Four posts hold up the body of an indoor delivery robot. Each stands between two 4 mm steel decks whose facing sides are 87 mm apart. Both decks have a 9 mm hole on the post's axis, for an M8 × 20 screw from outside.

A front post carries about 205 N at rest. A 100 N push high on the body adds or removes another 205 N, and puts 25 N sideways on each post. Cables and a circuit board pass nearby; keep within 12 mm of the axis.

The decks must come out parallel, and the upper one is taken off for service. We need 4,000 posts a year.

The load is small: 410 N on the 151 mm² left round an M8 thread in a 16 mm bar is under 3 MPa, and the sideways push adds at most 25 × 87 = 2.2 N m of bending, about 6 MPa. What matters is a true length and a square seat at each end, and a lathe gives both from plain bar.

The post is a 16 mm round, 87 mm long, faced at both ends. That leaves 4 mm of wall round the thread and a seat well wider than the deck's 9 mm hole. The diameter stays inside the room given.

Each end is tapped M8, 20 mm deep. The screw reaches 16 mm in after passing the deck, so it never bottoms. The two drillings leave solid metal between them.

Free-cutting steel suits a piece that is all facing, drilling and tapping. Both ends are alike, so it can't be fitted the wrong way up. Zinc plating protects it indoors, and 0.5 mm chamfers clear the burrs.

The part in CadQuery (millimetres):

```python
"""Neck pillar."""

import math
import cadquery as cq

PILLAR_D = 16
NECK_PILLAR_L = 87


def tan(degrees):
    return math.tan(math.radians(degrees))


TAP_DRILL = {3: 2.5, 4: 3.3, 5: 4.2, 6: 5, 8: 6.8, 10: 8.5}
TAP_DEPTH, TAP_RUNOUT = {4: 10, 6: 16, 8: 20}, 4


def tapped(d):
    """A blind tapped hole, with the point of its drill."""
    depth = TAP_DEPTH[d]
    core, deep = TAP_DRILL[d] / 2, depth + TAP_RUNOUT
    return (
        cq.Workplane("XZ")
        .polyline([(0, 0), (d / 2, 0), (d / 2, depth), (core, depth), (core, deep), (0, deep + core / tan(59))])
        .close()
        .revolve(360, (0, 0), (0, 1))
    )


d = PILLAR_D
length = NECK_PILLAR_L
thread = 8

hole = tapped(thread)

result = (
    cq.Workplane("XY")
    .circle(d / 2)
    .extrude(length)
    .edges("%CIRCLE")
    .chamfer(0.5)
    .cut(hole)
    .cut(hole.mirror("XY").translate((0, 0, length)))
)
```
